This housing rides on a robot's lower arm and carries the forearm's drives. Datum: the elbow axis, on the robot's centreline.

- Right, 87 out: elbow reducer, 130 mm pilot 20 deep, sixteen M6 on 146. Its motor enters from the left, face 37 right of centre: 95 pilot, four M8 on 115.
- Forearm axis, 130 up. Its reducer seats 118 ahead: 118 pilot, 142 flange, twelve M5 on 132. A 62 × 12 bearing starts 28 ahead.
- Behind, at 18 back: a motor plate 174 wide, seven M5, two 6 mm dowels. Between plate and bearing run 79 mm wheels and two 49 mm pinions, 61.25 mm away, 45° each side of the top, in grease.
- A stop for the arm's block: radii 84 to 104, from 28.5° to 76.5° above straight ahead.
- A 10 mm pin that stops the forearm, 86 above its axis, in a face 124 ahead.
- Cables run back over the top, between the wrist motors. Their bracket sits on the right on four M5, 72 and 96 ahead, 134 and 156 up. The hood takes one M4 on the left, 20 ahead, 150 up.
- Gauge pins for zero: 10 mm on the right, 16.3 ahead and 92.6 down, for the elbow; 5 mm, 86 below the forearm axis in a face 76 ahead, for the forearm.

Peaks: 1,029 N m at the elbow, 216 at the forearm. Keep it light. 300 yearly.

Weight here loads the shoulder, so the housing is A356, cast in a printed sand mould around two printed cores, aged to T6 and milled from four sides.

- The knuckle between elbow reducer and motor is only 50 mm thick, so the input gear stays short.
- A 16 mm wall holds the bearing and separates the gears from the forearm's reducer. The gear room clears wheels and pinions by about 4.6 mm and reaches up into two ears, which leaves air over the grease.
- The barrel ahead is 156 mm outside and 112 inside. That 22 mm wall has room for the M5 threads.
- The stop lug is cast on.
- The cast walls are straight, without draft, and would not draw cleanly from a pattern or a core box. That is why mould and cores are printed: nothing has to be drawn. Draft of 1.5° would add up to 2.6 mm of metal along the gear case's 100 mm, and widen the gear room by 1.2 mm a side over its 46 mm. A printed mould costs more than one made from a pattern, and that recurs 300 times a year, but it saves the pattern, the core boxes and the added weight.
- Pilot bores have O-ring steps at their mouths to keep the grease in.

At 7.5 N m the elbow's M6 screws clamp with about 6.25 kN each. At 0.15 friction they hold 16 × 6.25 × 0.15 × 73 = 1,095 N m, barely above the peak. No dowel backs this joint, and a torque wrench scatters by 20% or so, so it could slip. Tighten these screws to 10 N m instead: at 8.3 kN each they hold 16 × 8.3 × 0.15 × 73 = 1,454 N m. Their heads bear on the reducer's flange, not on aluminium, and the 8 mm of thread that they engage strips only at about 12 kN.

CAD program (FreeCAD, mm):

```python
"""Elbow housing."""

import FreeCAD as App
import Part
from FreeCAD import Vector
from math import acos, cos, degrees, radians, sin, sqrt, tan

ROLL_Z = 130  # axis 4 above axis 3
LIMITS = dict(elbow=(-155, 80))
OVERRUN = 2  # degrees from the controller's limit to the buffers of axes 2 and 3
LEAD_IN = 0.5
GRIP = 0.01  # a bearing's k5 journal is so much over its size, an M7 seat as much under, and an N7 seat twice as much
SMALL_SEAT = 30  # seats up to this size are M7, and the larger ones N7
DRILL_POINT = 140
PITCH = {4: 0.7, 5: 0.8, 6: 1, 8: 1.25}


class CORD:  # an O-ring, and the step at a bore's mouth that squeezes it 20 %
    wide = 1.6
    deep = 2.7


class PLUG:  # DIN 906 grease plug
    d = 10
    pitch = 1
    long = 8


class MOTOR_100:
    pilot = 95
    pcd = 115
    m = 8


BEARINGS = {"6908": (40, 62, 12)}
SEAT = {size: d - (GRIP if d <= SMALL_SEAT else 2 * GRIP) for size, (_, d, _) in BEARINGS.items()}
WIDTH = {size: wide for size, (_, _, wide) in BEARINGS.items()}


class ELBOW_UNIT:
    pilot = 130
    back = 20
    pcd = 146
    m = 6
    count = 16


class ROLL_UNIT:
    d = 142
    pilot = 118
    back = 8
    pcd = 132
    m = 5
    count = 12


class WRIST_MESH:  # 14 m/s at top speed, in a bath of NLGI 00 grease
    module = 1.25
    pinion = 37
    wheel = 61


class STOP:
    half = 30
    corner = 4
    lug = 36
    pad = 10


class ZERO_EYE:  # a gauge pin goes through the eye into the stop block
    hole = 10
    angle = 80


ELBOW_STOP = (84, 104)


class CASE:
    back = -18
    ledge = 3
    ears = 52
    front = 82
    waist = 165
    half = 87
    bottom = 68
    top = 236
    corner = 14
    notch = (14, 34, 214)
    wall_at = 28
    wall = 16
    wheel_room = 88
    pinion_room = 58
    ear_room = (47, 192)
    shoulder = 56


class BARREL:
    d = 156
    front = 124
    seat = 118
    room = 112


class KNUCKLE:
    d = 160
    left = -37
    edge = 6
    throat = 88
    step = 78


class BROW:
    front = 92
    slope = 32
    corner = 40
    top = 100


class CHEEK:
    profile = [(0, 20), (88, 20), (114, 76, 40), (114, 196, 10), (0, 196)]
    thick = 16


class GUSSET:
    profile = [(-80, -12), (-39, -12), (48, 80), (-80, 80)]
    x = 56
    thick = 20


class ROLL_STOP:
    radius = 86
    pin = 10
    sunk = 16
    boss = 22
    rib_back = 88


ROLL_ZERO = 5  # a gauge pin goes through the forearm's lug into the gusset
WRIST_MOTOR_ANGLE = 45  # the motors of axes 4 and 5 stand so far to each side of the top, and all three lie on their corners


class MOTOR_PLATE:
    m = 5
    screws = [(44, 89), (-44, 89), (76, 134), (-76, 134), (75, 222), (-75, 222), (0, 202)]
    dowel = 6
    dowels = [(70, 112), (-70, 112)]


class HOOD:
    m = 4
    tongue_screw = (20, 150)


class ELBOW_BRACKET:
    m = 5
    screws = [(72, 134), (72, 156), (96, 134), (96, 156)]


ROLL_PLUG = (66, 130)
WHEEL_INLET, WHEEL_OUTLET = (5, 200), (-2, 100)  # on the left and on the right
ELBOW_PLUG = (BROW.front, -57, 26)
LEFT = Vector(0, 1, 0)
RIGHT = Vector(0, -1, 0)
FRONT = Vector(1, 0, 0)
BACK = Vector(-1, 0, 0)


def facing(normal, x=0, y=0, z=0):
    """A plane that looks along normal. RIGHT is drawn in (x, z) and FRONT in (y, z)."""
    along = LEFT if normal.x else FRONT
    return App.Placement(Vector(x, y, z), App.Rotation(along, normal.cross(along), normal, "ZXY"))


def shifted(plane, u=0, v=0, w=0):
    """The same plane, moved along its own axes."""
    return plane * App.Placement(Vector(u, v, w), App.Rotation())


def polar(radius, angle):
    return radius * cos(radians(angle)), radius * sin(radians(angle))


def circle_of(pcd, count, start=None):
    """Evenly spaced spots; they straddle the x axis unless the first one's angle is given."""
    start = 180 / count if start is None else start
    return [polar(pcd / 2, start + 360 * k / count) for k in range(count)]


def corners_of(wide, high, x=0, y=0):
    return [(x + i * wide / 2, y + j * high / 2) for i, j in ((1, 1), (-1, 1), (-1, -1), (1, -1))]


def flipped(spots):
    """The same spots or corners, seen from the other side of their plane."""
    return [(u, -v, *radius) for u, v, *radius in spots]


def outline(points, over=None):
    """A polygon through (u, v) or (u, v, corner radius); over is a spot on an arc that closes it instead of a line."""
    spots = [Vector(*p[:2]) for p in points]
    corners = []
    for p, spot, last, following in zip(points, spots, spots[-1:] + spots[:-1], spots[1:] + spots[:1]):
        if len(p) == 2:
            corners.append([spot])
            continue
        radius = p[2]
        before, after = (last - spot).normalize(), (following - spot).normalize()
        half = before.getAngle(after) / 2
        reach = radius / tan(half)
        middle = spot + (before + after).normalize() * (radius / sin(half) - radius)
        corners.append([spot + before * reach, middle, spot + after * reach])
    edges = []
    for corner, following in zip(corners, corners[1:] + corners[:1]):
        if len(corner) == 3:
            edges.append(Part.Arc(*corner).toShape())
        edges.append(Part.makeLine(corner[-1], following[0]))
    if over:
        edges[-1] = Part.Arc(corners[-1][-1], Vector(*over), corners[0][0]).toShape()
    return Part.Face(Part.Wire(edges))


def sector(inner, outer, start, end):
    """A piece of a ring between two angles."""
    (a, b, c), (d, e, f) = [[Vector(*polar(r, t)) for t in (start, (start + end) / 2, end)] for r in (inner, outer)]
    return Part.Face(Part.Wire([Part.Arc(a, b, c).toShape(), Part.makeLine(c, f),
                                Part.Arc(f, e, d).toShape(), Part.makeLine(d, a)]))


def prism(shape, plane, length, corner=0, edge=0):
    """Extrudes a face or a list of points from a plane; corner rounds the edges along it, and edge the far end."""
    face = outline(shape) if isinstance(shape, list) else shape
    solid = face.extrude(Vector(0, 0, length))
    if corner:
        solid = solid.makeFillet(corner, [e for e in solid.Edges if abs(e.CenterOfMass.z - length / 2) < 0.01])
    if edge:
        solid = solid.makeFillet(edge, [e for e in solid.Edges if abs(e.CenterOfMass.z - length) < 0.01])
    solid.Placement = plane
    return solid


def turned(points, plane):
    """Revolves (radius, height) points about a plane's normal."""
    solid = outline(points).revolve(Vector(0, 0, 0), Vector(0, 1, 0), 360)
    solid.Placement = plane * App.Placement(Vector(0, 0, 0), App.Rotation(Vector(1, 0, 0), 90))
    return solid


def rod(d, start, end, plane):
    solid = Part.makeCylinder(d / 2, end - start)
    solid.Placement = shifted(plane, w=start)
    return solid


def block(xs, ys, zs):
    return Part.makeBox(xs[1] - xs[0], ys[1] - ys[0], zs[1] - zs[0], Vector(xs[0], ys[0], zs[0]))


def rounded(wide, high, corner, x=0, y=0):
    return [(*p, corner) for p in corners_of(wide, high, x, y)]


def drilled(plane, spots, d, depth, core=0, drill=0):
    """Flat-ended holes, or blind ones if the core drill's diameter and depth are given."""
    points = [(0, 0), (d / 2, 0), (d / 2, -depth)]
    if core:
        points += [(core / 2, -depth), (core / 2, -drill), (0, -drill - core / 2 / tan(radians(DRILL_POINT / 2)))]
    else:
        points.append((0, -depth))
    return [turned(points, shifted(plane, u, v)) for u, v in spots]


def tapped(plane, spots, m, depth):
    pitch = PITCH[m]
    return drilled(plane, spots, m, depth, core=round(m - pitch + 0.01, 1), drill=depth + 3 * pitch)


def reamed(plane, spots, d, depth):
    return drilled(plane, spots, d, depth, core=d - 0.2, drill=depth + 1.5)


def bored(plane, *steps, sealed=False):
    """A bore of (diameter, depth) steps with a lead-in; sealed puts an O-ring's step at the mouth."""
    steps = [(steps[0][0] + 2 * CORD.wide, CORD.deep)] * sealed + list(steps)
    points, top = [(0, 0), (steps[0][0] / 2 + LEAD_IN, 0)], -LEAD_IN
    for d, depth in steps:
        points += [(d / 2, top), (d / 2, -depth)]
        top = -depth
    return [turned([*points, (0, top)], plane)]


def grease_port(plane, depth):
    return drilled(plane, [(0, 0)], PLUG.d, depth)


def joined(body, piece, radius=0):
    """Adds a piece to the body, and rounds the seams that it makes there."""
    whole = body.fuse(piece).removeSplitter()
    if not radius:
        return whole
    old = Part.makeCompound([e for e in body.Edges + piece.Edges if not e.Degenerated])
    seams = [e for e in whole.Edges if not e.Degenerated
             and any(Part.Vertex(p).distToShape(old)[0] > 0.001 for p in e.discretize(6))]
    return whole.makeFillet(radius, seams)


def eye(sizes, foot_z):
    """A cast ear across Y whose flanks spread toward its foot."""
    lean = 15
    u, v = polar(sizes.d / 2, -lean)
    spread = u + (foot_z - sizes.z - v) * tan(radians(lean))
    ear = outline([(sizes.x + u, sizes.z + v), (sizes.x + spread, foot_z), (sizes.x - spread, foot_z), (sizes.x - u, sizes.z + v)],
                  over=(sizes.x, sizes.z - sizes.d / 2))
    return prism(ear, facing(RIGHT, y=sizes.y + sizes.thick), sizes.thick)


def zero_spot(radii):
    return polar(sum(radii) / 2, ZERO_EYE.angle)


def stop_reach(radii):
    """Degrees from the middle of a stop block, at the controller's limit, to the lug that its pad meets."""
    return STOP.half + degrees(STOP.pad / (radii[0] + STOP.corner)) + OVERRUN


ELBOW_SEAT = facing(RIGHT, y=-CASE.half)
ELBOW_MOTOR_SEAT = facing(LEFT, y=KNUCKLE.left)
ROLL_SEAT = facing(FRONT, x=BARREL.seat, z=ROLL_Z)
CASE_BACK = facing(BACK, x=CASE.back)
ELBOW_LUG = (LIMITS["elbow"][1] + stop_reach(ELBOW_STOP) - 90, LIMITS["elbow"][0] - stop_reach(ELBOW_STOP) + 270)


class ELBOW_EYE:
    x = zero_spot(ELBOW_STOP)[0]
    z = -zero_spot(ELBOW_STOP)[1]
    y = -CASE.half
    thick = 14
    d = 28


WHEEL_PORTS = [facing(LEFT, WHEEL_INLET[0], CASE.half, WHEEL_INLET[1]), facing(RIGHT, WHEEL_OUTLET[0], -CASE.half, WHEEL_OUTLET[1])]
BROW_Z = (BROW.front * cos(radians(BROW.slope)) - KNUCKLE.d / 2) / sin(radians(BROW.slope))  # its underside leaves the knuckle at a tangent
ELBOW = dict(
    seat=bored(ELBOW_SEAT, (ELBOW_UNIT.pilot, ELBOW_UNIT.back + 2), sealed=True),
    case=tapped(ELBOW_SEAT, circle_of(ELBOW_UNIT.pcd, ELBOW_UNIT.count), ELBOW_UNIT.m, 12),
    pilot=bored(ELBOW_MOTOR_SEAT, (MOTOR_100.pilot, CASE.half + KNUCKLE.left - ELBOW_UNIT.back - 2), sealed=True),
    motor=tapped(ELBOW_MOTOR_SEAT, circle_of(MOTOR_100.pcd, 4), MOTOR_100.m, 17),
    roll_recess=bored(facing(FRONT, x=BARREL.front, z=ROLL_Z), (ROLL_UNIT.d + 1, BARREL.front - BARREL.seat)),
    roll_seat=bored(ROLL_SEAT, (ROLL_UNIT.pilot, ROLL_UNIT.back + 1), sealed=True),
    roll_case=tapped(ROLL_SEAT, circle_of(ROLL_UNIT.pcd, ROLL_UNIT.count, 0), ROLL_UNIT.m, 15),
    bearing=bored(facing(BACK, x=CASE.wall_at, z=ROLL_Z), (SEAT["6908"], WIDTH["6908"]), (CASE.shoulder, CASE.wall)),
    plate=tapped(CASE_BACK, flipped(MOTOR_PLATE.screws), MOTOR_PLATE.m, 16),
    dowels=reamed(CASE_BACK, flipped(MOTOR_PLATE.dowels), MOTOR_PLATE.dowel, 10),
    stop_pin=reamed(facing(FRONT, x=BARREL.front, z=ROLL_Z + ROLL_STOP.radius), [(0, 0)], ROLL_STOP.pin, ROLL_STOP.sunk),
    bracket=tapped(ELBOW_SEAT, ELBOW_BRACKET.screws, ELBOW_BRACKET.m, 11),
    hood=tapped(facing(LEFT, y=CASE.half), flipped([HOOD.tongue_screw]), HOOD.m, 10),
    zero_eye=drilled(ELBOW_SEAT, [(ELBOW_EYE.x, ELBOW_EYE.z)], ZERO_EYE.hole, ELBOW_EYE.thick),
    roll_zero=reamed(facing(FRONT, x=GUSSET.x + GUSSET.thick, z=ROLL_Z - ROLL_STOP.radius), [(0, 0)], ROLL_ZERO, 6),
    wheel_inlet=grease_port(WHEEL_PORTS[0], PLUG.long + 8),
    wheel_outlet=grease_port(WHEEL_PORTS[1], PLUG.long + 4),
    wheel_passage=drilled(WHEEL_PORTS[1], [(0, 0)], PLUG.d - PLUG.pitch, CASE.half - CASE.wheel_room / 4),
    roll_inlet=grease_port(facing(LEFT, ROLL_PLUG[0], CASE.half, ROLL_PLUG[1]), PLUG.long + 4),
    roll_passage=drilled(facing(LEFT, ROLL_PLUG[0], CASE.half, ROLL_PLUG[1]), [(0, 0)], PLUG.d - PLUG.pitch, CASE.half - BARREL.room / 2 + 1),
    elbow_inlet=grease_port(facing(FRONT, *ELBOW_PLUG), PLUG.long + 4),
    elbow_passage=drilled(facing(FRONT, *ELBOW_PLUG), [(0, 0)], PLUG.d - PLUG.pitch, ELBOW_PLUG[0] - KNUCKLE.throat / 3),
)


def case_outline():
    """The gear case seen from the front: two ears with the cable notch between them."""
    floor_half, mouth_half, floor = CASE.notch
    left = [(CASE.half, CASE.bottom, CASE.corner), (CASE.half, CASE.top, CASE.corner), (mouth_half, CASE.top, 8), (floor_half, floor, 12)]
    return left + [(-y, z, r) for y, z, r in left[::-1]]


def elbow_skin():
    """Its mould and cores are printed in sand, so the cast walls need no draft."""
    outside, knuckle, back = facing(LEFT, y=-CASE.half), CASE.half + KNUCKLE.left, CASE.back - CASE.ledge
    r = KNUCKLE.d / 2
    brow = outline([polar(r, -BROW.slope), (BROW.front, BROW_Z, BROW.corner), (BROW.front, BROW.top),
                    (back, BROW.top), (back, sqrt(r ** 2 - back ** 2))], over=(-r, 0))
    skin = prism(case_outline(), facing(FRONT, x=back), CASE.ears - back, edge=6)
    waist = rounded(2 * CASE.half, CASE.waist - CASE.bottom, CASE.corner, y=(CASE.waist + CASE.bottom) / 2)
    skin = joined(skin, prism(waist, facing(FRONT), CASE.front, edge=6), 4)
    skin = joined(skin, rod(BARREL.d, CASE.wall_at + CASE.wall / 2, BARREL.front, facing(FRONT, z=ROLL_Z)), 2.5)
    rib = rounded(ROLL_STOP.boss, 2 * ROLL_STOP.boss, ROLL_STOP.boss / 2 - 1, y=ROLL_Z + ROLL_STOP.radius - ROLL_STOP.boss / 2)
    skin = joined(skin, prism(rib, facing(FRONT, x=BARREL.front), ROLL_STOP.rib_back - BARREL.front, edge=6), 4)
    skin = joined(skin, prism(brow, facing(RIGHT, y=-CASE.half), -knuckle, edge=KNUCKLE.edge))
    skin = joined(skin, prism(flipped(CHEEK.profile), outside, CHEEK.thick, edge=4))
    skin = joined(skin, prism(GUSSET.profile, facing(FRONT, x=GUSSET.x), GUSSET.thick, edge=6), 4)
    skin = joined(skin, eye(ELBOW_EYE, -KNUCKLE.throat / 2 - 20), 4)
    lug = prism(sector(*ELBOW_STOP, *ELBOW_LUG), shifted(ELBOW_SEAT, w=-STOP.corner), STOP.lug + STOP.corner, corner=STOP.corner, edge=3)
    return joined(skin, lug)


WRIST_CENTRES = WRIST_MESH.module * (WRIST_MESH.pinion + WRIST_MESH.wheel) / 2


def arc_about(centre, start, end):
    """The shorter arc between two points."""
    middle = centre + (start + end - centre * 2).normalize() * (start - centre).Length
    return Part.Arc(start, middle, end).toShape()


def wheel_room():
    """It reaches up into the ears, which leaves air over the grease."""
    back, corner, angle = CASE.back - CASE.ledge, 5, 90 - WRIST_MOTOR_ANGLE
    wheel_r, pinion_r = CASE.wheel_room / 2, CASE.pinion_room / 2
    wheel, ear = Vector(0, ROLL_Z, 0), Vector(*CASE.ear_room)
    pinion = wheel + Vector(*polar(WRIST_CENTRES, angle))

    # centres of the corners between the wheel's room and the pinion's
    a, b = wheel_r + corner, pinion_r + corner
    turn = degrees(acos((a ** 2 + WRIST_CENTRES ** 2 - b ** 2) / (2 * a * WRIST_CENTRES)))
    low, high = [wheel + Vector(*polar(a, angle + t)) for t in (-turn, turn)]
    wheel_low, wheel_high = [wheel + (c - wheel) * (wheel_r / a) for c in (low, high)]
    pinion_low, pinion_high = [pinion + (c - pinion) * (pinion_r / b) for c in (low, high)]

    up = (ear - pinion).normalize() * pinion_r
    out = Vector(up.y, -up.x, 0)
    side = [
        arc_about(low, wheel_low, pinion_low),
        arc_about(pinion, pinion_low, pinion + out),
        Part.makeLine(pinion + out, ear + out),
        Part.Arc(ear + out, ear + up, ear - out).toShape(),
        Part.makeLine(ear - out, pinion - out),
        arc_about(pinion, pinion - out, pinion_high),
        arc_about(high, pinion_high, wheel_high),
    ]
    other_side = [e.mirror(Vector(0, 0, 0), Vector(1, 0, 0)) for e in side]
    bottom = Part.Arc(wheel_low, wheel - Vector(0, wheel_r, 0), Vector(-wheel_low.x, wheel_low.y, 0)).toShape()
    top = Part.Arc(wheel_high, wheel + Vector(0, wheel_r, 0), Vector(-wheel_high.x, wheel_high.y, 0)).toShape()
    gears = Part.Face(Part.Wire(Part.sortEdges(side + other_side + [bottom, top])[0]))
    return prism(gears, facing(FRONT, x=back), CASE.wall_at - back)


def barrel_room():
    inside, r = CASE.wall_at + CASE.wall, BARREL.room / 2
    return turned([(0, inside), (r, inside, 12), (r, BARREL.front), (0, BARREL.front)], facing(FRONT, z=ROLL_Z))


housing = elbow_skin()
housing = housing.cut(wheel_room()).cut(barrel_room())
housing = housing.cut(rod(KNUCKLE.throat, -CASE.half, KNUCKLE.left, facing(LEFT)))
housing = housing.cut(block((-BARREL.d, CASE.back), (-CASE.half, CASE.half), (KNUCKLE.step, CASE.top)))
for cutters in ELBOW.values():
    housing = housing.cut(cutters)

result = housing.removeSplitter()
Part.show(result)
```
